We need the outer half of a toy robot's right leg. Zero is the hip axis in the leg's seam: x outward, y backward, z up.

A 5 mm steel axle ends at x = 9, and the inner half bears on it 12.5 mm inside the seam. The ankle is at z = -48. A 3 mm pin ends there at x = 24, and the foot's boss, 7 across, ends at x = 20.3. The foot rises to z = -39.5 and swings ±10°. A 20 mm trim disc covers the ankle, cemented on; no cement may reach the pin.

The inner half has a boss for a 2.3 mm screw at y = -11.2, z = -0.5. It also has wells for two screws driven outward, at (-14.5, -35.5) and (14.8, -31.5).

A child may pull sideways at the ankle with 67 N. 100,000 a year.

The half is a skin with two bearings in it, moulded in ABS with a 1.6 mm wall. The hip bearing is an 8.4 mm boss with a blind bore. The bore is 5.1 mm at its far end and widens toward the seam with the draft, so the leg runs on the deep end, about 20 mm from the inner half's bearing. The ankle pull of 67 x 48 = 3216 N mm puts about 160 N there, and ribs tie the boss to the skin.

The same pull pries the halves apart about the hip screw. The two shin screws share 67 x 47.5 / 33 = 96 N, 48 N each, in bosses that enter the other half by 1 mm.

At the ankle a blind 3.1 mm bore takes the pin. The trim sits on a 6 mm spigot outside it, so cement can't get in. The skirt comes down to z = -62 round the ankle but is cut back to about -45 in front and -40 behind for the foot's swing.

The model, in CadQuery:

```python
"""Right leg outer. It is drawn as the left one, x outward, and mirrored at the end: in the result outward is -x."""

import math
import cadquery as cq

FAR = 70  # beyond every skin
LIMB_WALL = 1.6
RIB = 1.3
DRAFT, SKIN_DRAFT = 0.6, 1.5
SNUG = 0.1  # each side of a trapped piece
PIVOT_PLAY = 0.1  # in all, round the steel pivots of hips, ankles and links, which leaves the body 1 degree of pitch each way
LEAD_IN = 0.3
SCRIBE_DEEP = 0.55  # panel lines
SMALL_PILOT, SMALL_CLEAR, SMALL_BOSS, SMALL_FLOOR = 1.8, 2.5, 4.2, 1.3
WELL_WALL, SPIGOT = 1.15, 1  # a boss enters its well's tube, which locates the halves
HIP_X, HIP_Z = 35, 77
ANKLE_Z = 29
LEG_LENGTH = HIP_Z - ANKLE_Z
HEAD_R = 42
INLAY_SUNK = 0.45  # trims lie this deep in the skin
HIP_AXLE_D = 5
HIP_AXLE_L = 88
# z, y from, y to, height outward, height inward, power of the section's curve
LEG_ROWS = ((-68, -27, 27, 24, 24, 3.2), (-58, -26, 27, 24, 24, 3.2), (-48, -23.5, 26, 23.2, 23.2, 3.1), (-40, -21.5, 23.5, 21.2, 21.2, 2.8), (-31, -18, 19.5, 17.7, 17.7, 2.6),
            (-25, -14.8, 15.3, 13.8, 13.8, 2.6), (-22.5, -13, 13.8, 12, 12, 2.6), (-18, -14.3, 14.8, 13, 12.6, 2.6), (-13.5, -13.3, 14, 12, 9.8, 2.7), (-11, -12.6, 13.6, 10.8, 7.6, 2.9),
            (-6, -14.6, 14.5, 12, 7.4, 2.9), (0, -15.2, 14.8, 12.5, 7.4, 2.5))
LEG_DOME = (12.5, 2)  # depth and power of the domed top
SKIRT = ((-40, -44.8), (-19.8, -44.8), (-19, -48), (-14, -53), (-8, -62), (7, -62), (13, -52), (19.5, -40), (40, -39), (40, -80), (-40, -80))
KNEE_PANEL = ((-30, -30.5), (-17, -30.5), (-16.6, -34), (-18.3, -42), (-19.2, -47), (-30, -47))
KNEE_PAD_Z, KNEE_PAD_HALF, KNEE_PAD_PROUD = (-25, -18.7), 4.5, 0.5
SHIN_STRIPE = ((-9.5, -27), (-12.5, -37))
ANKLE = (0, -LEG_LENGTH)
ANKLE_CAP_D = 20
ANKLE_PAD_X = 23.8
ANKLE_PIN_D = 3
ANKLE_PIN_L = 48
ANKLE_BOSS = (17.2, 20.3, 7)
CAP_SPIGOT = (6, 1.4)
HIP_BOSS = 8.4
HIP_SCREW = (-11.2, -0.5)
HIP_SCOOP = 8.6  # the hip screw lies in a scoop that is open to the front
SHIN_SCREWS = [((-14.5, -35.5), 11), ((14.8, -31.5), 7)]  # place and depth of the pilot hole


def tan(degrees):
    return math.tan(math.radians(degrees))


def polar(r, degrees):
    return r * math.cos(math.radians(degrees)), r * math.sin(math.radians(degrees))


def running(steps):
    """The distance run at the start and after each step."""
    run = [0]
    for step in steps:
        run.append(run[-1] + step)
    return run


def step_at(run, s):
    """The number of the step that holds the distance s."""
    return sum(r <= s for r in run) - 1


def cone(at, d, x0, x1, draft=0.0):
    """A round post or hole, d across at x0, that widens by draft toward x1."""
    foot, way = cq.Vector(x0, *at), cq.Vector(math.copysign(1, x1 - x0), 0, 0)
    high = abs(x1 - x0)
    if draft:
        solid = cq.Solid.makeCone(d / 2, d / 2 + high * tan(draft), high, foot, way)
    else:
        solid = cq.Solid.makeCylinder(d / 2, high, foot, way)
    return cq.Workplane(obj=solid)


def bore(at, d, mouth, end, draft=0.0):
    """A hole, d across at its end, with a lead-in at its mouth."""
    inside = mouth + math.copysign(LEAD_IN, end - mouth)
    wide = d + 2 * abs(inside - end) * tan(draft)
    return cone(at, d, end, inside, draft).union(cone(at, wide, inside, 2 * mouth - inside, 45))


def rib(ys, zs, x0=0.5):
    """A rectangular rib between ys and between zs at x0, that widens outward."""
    high = FAR - x0
    spread = 2 * high * tan(DRAFT)
    return (
        cq.Workplane("YZ", origin=(FAR, sum(ys) / 2, sum(zs) / 2))
        .rect(ys[1] - ys[0] + spread, zs[1] - zs[0] + spread)
        .extrude(-high, taper=DRAFT)
    )


def leg_profile():
    """The leg's rows with its domed end, closely spaced on curves that never overshoot them."""
    v, u0, u1, high, low, n = LEG_ROWS[-1]
    depth, power = LEG_DOME
    u = (u0 + u1) / 2
    dome = [(v + depth * (1 - f ** power) ** (1 / power), u + (u0 - u) * f, u + (u1 - u) * f, high * f, low * f, n) for f in (0.99, 0.96, 0.9, 0.8, 0.7, 0.6, 0.5, 0.4, 0.3, 0.2)]

    rows = [*LEG_ROWS, *dome]
    steps = [math.hypot(b[0] - a[0], max(abs(q - p) for p, q in zip(a[1:5], b[1:5]))) for a, b in zip(rows, rows[1:])]
    rates = [[(q - p) / h for p, q in zip(a, b)] for a, b, h in zip(rows, rows[1:], steps)]
    slopes = [rates[0], *([2 * p * q / (p + q) if p * q > 0 else 0 for p, q in zip(a, b)] for a, b in zip(rates, rates[1:])), rates[-1]]
    run, out = running(steps), []
    for i in range(601):
        s = run[-1] * i / 600
        k = min(step_at(run, s), len(steps) - 1)
        t, h = (s - run[k]) / steps[k], steps[k]
        out.append([(1 + 2 * t) * (1 - t) ** 2 * a + t * (1 - t) ** 2 * h * p + t * t * (3 - 2 * t) * b + t * t * (t - 1) * h * q for a, b, p, q in zip(rows[k], rows[k + 1], slopes[k], slopes[k + 1])])
    return out


def section(row, sunk, slope, tilt):
    """Half a cross-section. It starts sunk under the parting and leans in by slope, the draft; tilt is the draft of an end face."""
    v, u0, u1, high, n = row
    crest = (u0 + u1) / 2
    high += sunk
    lean = min(slope * high, 0.3 * (crest - u0))
    fine = []
    for k in range(201):
        reach = u1 - crest if k <= 100 else u0 - crest
        across, rise = (abs(round(c, 9)) ** (2 / n) for c in polar(1, 0.9 * k))
        fine.append(cq.Vector(high * rise - sunk, crest + (reach - math.copysign(lean * rise, reach)) * across, v + tilt * high * rise))
    run = running((b - a).Length for a, b in zip(fine, fine[1:]))
    points = [fine[0]]
    for k in range(1, 14):
        s = run[-1] * k / 14
        i = step_at(run, s)
        points.append(fine[i] + (fine[i + 1] - fine[i]) * ((s - run[i]) / (run[i + 1] - run[i])))
    points.append(fine[-1])
    ways = [cq.Vector(way * high, -lean, way * tilt * high).normalized() * (run[-1] / 14) for way in (1, -1)]
    curve = cq.Edge.makeSpline(points, tangents=ways, parameters=list(range(15)), scale=False)
    return cq.Wire.assembleEdges([curve, cq.Edge.makeLine(fine[-1], fine[0])])


def skin(inset=0.0):
    """The outer half of the leg's form, inset deep under its surface. It reaches a little past the parting."""
    fine = leg_profile()
    first, last = fine[0][0], fine[-1][0]
    rows = []
    for row in fine[::20]:
        v = row[0] + inset * (first + last - 2 * row[0]) / (last - first)
        near = [(r, math.sqrt(max(inset ** 2 - (r[0] - v) ** 2, 0))) for r in fine if abs(r[0] - v) <= abs(inset) + 1e-6]
        sizes = [s * (min(s * r[i] - t for r, t in near) if inset > 0 else max(s * r[i] + t for r, t in near)) for i, s in ((1, -1), (2, 1), (3, 1))]
        rows.append((v, *sizes, row[5]))
    pairs = zip([rows[0], *rows], [*rows[1:], rows[-1]])
    steep = [min(math.hypot(1, max(abs(b[1] - a[1]), abs(b[2] - a[2])) / (b[0] - a[0])), 4) for a, b in pairs]
    tilts = [tan(1), *[0] * (len(rows) - 2), -tan(1)]
    wires = [section(row, 0.4 + abs(inset) / 4, tan(SKIN_DRAFT) * s, tilt) for row, s, tilt in zip(rows, steep, tilts)]
    return cq.Workplane(obj=cq.Solid.makeLoft(wires))


def ankle_pad(inset=0.0):
    """The flat pad of the ankle cap."""
    return cone(ANKLE, ANKLE_CAP_D - 2 * inset, ANKLE_PAD_X - inset, 12, 8)


def hip_scoop(x0, wall=0.0):
    """The scoop from x0 outward, grown by wall."""
    (y, z), r = HIP_SCREW, HIP_SCOOP / 2 + wall
    width = 2 * (r + 15 * tan(DRAFT))
    return cq.Workplane("YZ", origin=(x0 + 15, y - 5, z)).slot2D(10 + width, width).extrude(-15, taper=DRAFT)


# the hollow half with its knee pad
outward = cq.Workplane("YZ").rect(600, 600).extrude(300)
knee_pad = (
    cq.Workplane("YZ", origin=(-0.2, -14, sum(KNEE_PAD_Z) / 2))
    .rect(12, KNEE_PAD_Z[1] - KNEE_PAD_Z[0])
    .extrude(KNEE_PAD_HALF + 0.2, taper=5)
)
outer = (
    skin()
    .union(ankle_pad())
    .union(skin(-KNEE_PAD_PROUD).intersect(knee_pad))
    .cut(skin(LIMB_WALL))
    .cut(ankle_pad(LIMB_WALL))
    .intersect(outward)
)

# ribs and posts, cut off where they leave the skin
posts = [
    hip_scoop(0, WELL_WALL),
    *[cone(at, SMALL_BOSS, -SPIGOT, FAR, DRAFT) for at, depth in SHIN_SCREWS],
    cone((0, 0), HIP_BOSS, 0, FAR, DRAFT),  # the axle's outer bearing
    rib((-RIB / 2, RIB / 2), (-14, 14)),
    rib((HIP_SCREW[0], 0), (-RIB / 2, RIB / 2)),
]
outside = outward.cut(skin(LIMB_WALL / 2))
for post in posts:
    outer = outer.union(post.cut(outside))

# knee panel and skirt
knee_panel = cq.Workplane("YZ", origin=(-1, 0, 0)).polyline(KNEE_PANEL).close().extrude(FAR + 1)
skirt = (
    cq.Workplane("YZ", origin=(-1, 0, 0))
    .polyline(SKIRT).close()
    .offset2D(-0.15, "intersection")
    .extrude(28, taper=DRAFT)
)
outer = outer.cut(knee_panel.cut(skin(INLAY_SUNK))).cut(skirt)

# ankle
mouth = ANKLE_BOSS[1] + 0.3
outer = (
    outer.cut(cone(ANKLE, ANKLE_CAP_D + 0.4, ANKLE_PAD_X, 30))
    .union(cone(ANKLE, ANKLE_BOSS[2], ANKLE_PAD_X - 1, mouth))
    .union(cone(ANKLE, CAP_SPIGOT[0], ANKLE_PAD_X - 1, ANKLE_PAD_X + CAP_SPIGOT[1]))
    .cut(bore(ANKLE, ANKLE_PIN_D + PIVOT_PLAY, mouth, ANKLE_PIN_L / 2 + 0.3))  # blind, so that the cap's cement stays out
)

# hip axle
outer = outer.cut(bore((0, 0), HIP_AXLE_D + PIVOT_PLAY, 0, HIP_AXLE_L / 2 - HIP_X + 0.3, DRAFT))

# shin stripe
(y0, z0), (y1, z1) = SHIN_STRIPE
along = cq.Plane(origin=(2, (y0 + y1) / 2, (z0 + z1) / 2), xDir=(0, y1 - y0, z1 - z0), normal=(1, 0, 0))
stripe = cq.Workplane(along).rect(math.hypot(y1 - y0, z1 - z0), 2.2).extrude(HEAD_R - 2)
outer = outer.cut(stripe.cut(skin(SCRIBE_DEEP)))

# the hip screw's scoop, its hole and the socket that takes the boss
seat = SPIGOT + SMALL_FLOOR
outer = (
    outer.cut(hip_scoop(seat))
    .cut(cone(HIP_SCREW, SMALL_CLEAR, 0, seat + 1))
    .cut(cone(HIP_SCREW, SMALL_BOSS + 2 * SNUG, -1, SPIGOT))
)

# pilot holes of the shin screws
for at, depth in SHIN_SCREWS:
    outer = outer.cut(cone(at, SMALL_PILOT + 0.05, -SPIGOT - 1, depth - SPIGOT, -DRAFT))

result = outer.mirror("YZ")
```
